- Upright pivot of a mower's tail caster. It swivels freely, and drops when the mower is lifted, which a sensor above must notice.
- Datum: lower face of the lower bearing; heights upward.
- Two 608 bearings (8 mm bore) at 0 to 7 and 21 to 28 mm. The stem slides in them and carries the mower's weight on the lower inner ring.
- Drop: 12 mm, ended by a clip for a 7 mm groove that lands on the upper bearing.
- A plastic fork is moulded round the stem from -19 to -7 mm.
- A spring of 10.4 mm inner diameter surrounds it from -7 to 0 mm.
- A 6 x 3 mm magnet sits on top; its upper face is at 50 mm with the mower standing.
- Load: 265 N upward at the wheel, 22 mm off the axis.
- Wet soil; 60,000 a year.

The stem is a stepped pin with one collar, which suits heading from wire: the collar is upset instead of turning the whole bar down. 304 stainless stands the wet.

The collar is 10 mm across and 7 mm long. It sits on the fork, passes inside the spring and bears on the lower bearing's inner ring, so the weight goes from fork to bearing through steel.

Above it the journal is ground to 7.92 mm. The 0.08 mm of play lets it slide in the bearings with grease. The offset load bends it with 265 x 22 = 5.8 N m, about 120 MPa at the lower bearing, which 304 carries.

The clip's groove starts at 40 mm, so after a 12 mm drop it meets the upper bearing at 28 mm. The stem ends at 47 mm, which puts the top of the magnet at 50 mm. Below the collar, 12 mm of 8 mm shank are left for the fork.

On a smooth shank only the plastic's shrinkage would keep the fork on against the spring and the knock of each drop; if the fork slips off, the stem can stay up and the sensor misses the lift. So the shank has a groove 7 mm across and 2 mm wide, from -16 to -14 mm, which the plastic fills. Even if the whole 5.8 N m reached this groove, it would bend it with about 170 MPa, which 304 still carries.

CAD program (CadQuery, mm):

```python
"""Caster stem. The datum, the lower face of the lower bearing, lies at z = 110."""

import cadquery as cq

TUB_FLOOR_Z = 110
CASTER_DROP = 12
STEM_D, STEM_PLAY, STEM_COLLAR, STEM_LOW, STEM_END, CROWN_Z, CASTER_BEARINGS = 8, 0.08, 10, 91, 157, 103, (TUB_FLOOR_Z, 131)  # the stem is greased
STEM_GROOVE, STEM_CLIP = CASTER_BEARINGS[1] + 7 + CASTER_DROP, (7, 1)  # groove for an E-clip, DIN 6799
FORK_GROOVE, FORK_LOCK = STEM_LOW + 3, (7, 2)  # groove that the fork's plastic fills, so that the fork can't slip off


def oblong(x0, x1, y0, y1):
    return [(x0, y0), (x1, y0), (x1, y1), (x0, y1)]


def turned(profile):
    """A profile (radius, z) turned about the upright axis."""
    return cq.Workplane("XZ").polyline(profile).close().revolve(360, (0, 0), (0, 1))


def stem_outline():
    """The caster's stem and collar, with the journal, which slides in the bearings."""
    r, collar, journal = STEM_D / 2, CASTER_BEARINGS[0], (STEM_D - STEM_PLAY) / 2
    return [(0, STEM_LOW), (r - 0.5, STEM_LOW), (r, STEM_LOW + 0.5), (r, CROWN_Z), (STEM_COLLAR / 2, CROWN_Z), (STEM_COLLAR / 2, collar), (journal, collar), (journal, STEM_END - 0.5), (journal - 0.5, STEM_END), (0, STEM_END)]


def make_caster_stem():
    return (
        turned(stem_outline())
        .cut(turned(oblong(STEM_CLIP[0] / 2, STEM_D, STEM_GROOVE, STEM_GROOVE + STEM_CLIP[1])))
        .cut(turned(oblong(FORK_LOCK[0] / 2, STEM_D, FORK_GROOVE, FORK_GROOVE + FORK_LOCK[1])))
    )


result = make_caster_stem()
```
